A finished servo rotor of 0.69 kg is spun and corrected in two planes, one at each end of its magnets. These rings provide the metal to take away.

- Seat: shaft of 20.022 to 20.035 mm, pressed on; the ring is also glued to the rotor's hub.
- Each ring fills a length of 4 mm; one face lies against the rotor's hub, 30 across flats, and corrections are made from the other. On the front ring a shaft collar 23 across covers part of that face.
- Magnets beside it begin 15 from the axis and are already magnetic when the rotor is balanced.
- The finished rotor is slid in through a stator bore of 38.6 mm.
- Balance grade G2.5 at 5,000 rpm.
- Low inertia matters.
- Quantity: 16,000 a year.

G2.5 at 5,000 rpm allows 4.8 µm of offset, or 3.3 g mm on this rotor. That is what may remain, about 1.6 at each ring. What has to be drilled away is whatever the rotor starts with beyond it, which the balancing machine shows and which may take several holes side by side.

Brass is the right metal to drill here. Its chips don't cling to the magnets, and it doesn't lead their flux past the end. It is also three times as heavy as aluminium, so small holes do the work: one of 3 mm, 3 deep, takes out 0.18 g at radius 12.5, which is 2.2 g mm.

The outside is 30, level with the undersides of the magnets. That leaves a band 5 wide on the rear ring, enough for a 3 mm hole with 1 mm on each side. On the front ring the collar leaves 3.5, and the chamfer on the outer edge, which is on that face, takes 0.5 of it. Holes there must be smaller, about 2.5 mm: one 3 deep at radius 13 takes out 1.6 g mm. A larger ring would correct more per hole, but inertia rises with the fourth power of the diameter.

It is turned from brass tube, faced, bored to H7 and parted off at 4. A 0.5 chamfer at the bore leads it onto the shaft; another breaks the outer edge.

H7 leaves 0.001 to 0.035 of grip when cold. Over 80 K brass outgrows the steel by 0.014, so the loosest rings lose their grip when warm. The glue on the hub then keeps them from turning, which would upset the balance.

The part in CadQuery (millimetres):

```python
"""Balance ring. Stock for balancing, at each end of the magnets: the finished rotor is spun, and drilled in these two planes.."""

import cadquery as cq

LEAD_IN = 0.5
CORE_SEAT_D = 20
BALANCE_D, BALANCE_T = 30, 4  # a 3 mm hole, 3 deep, in a ring's free face takes out 2.2 g mm; G2.5 leaves 3.3 g mm in all

disc = (
    cq.Workplane("XY")
    .circle(BALANCE_D / 2)
    .circle(CORE_SEAT_D / 2)
    .extrude(BALANCE_T)
    .faces("<Z")
    .edges()
    .chamfer(LEAD_IN)
)

result = disc
```
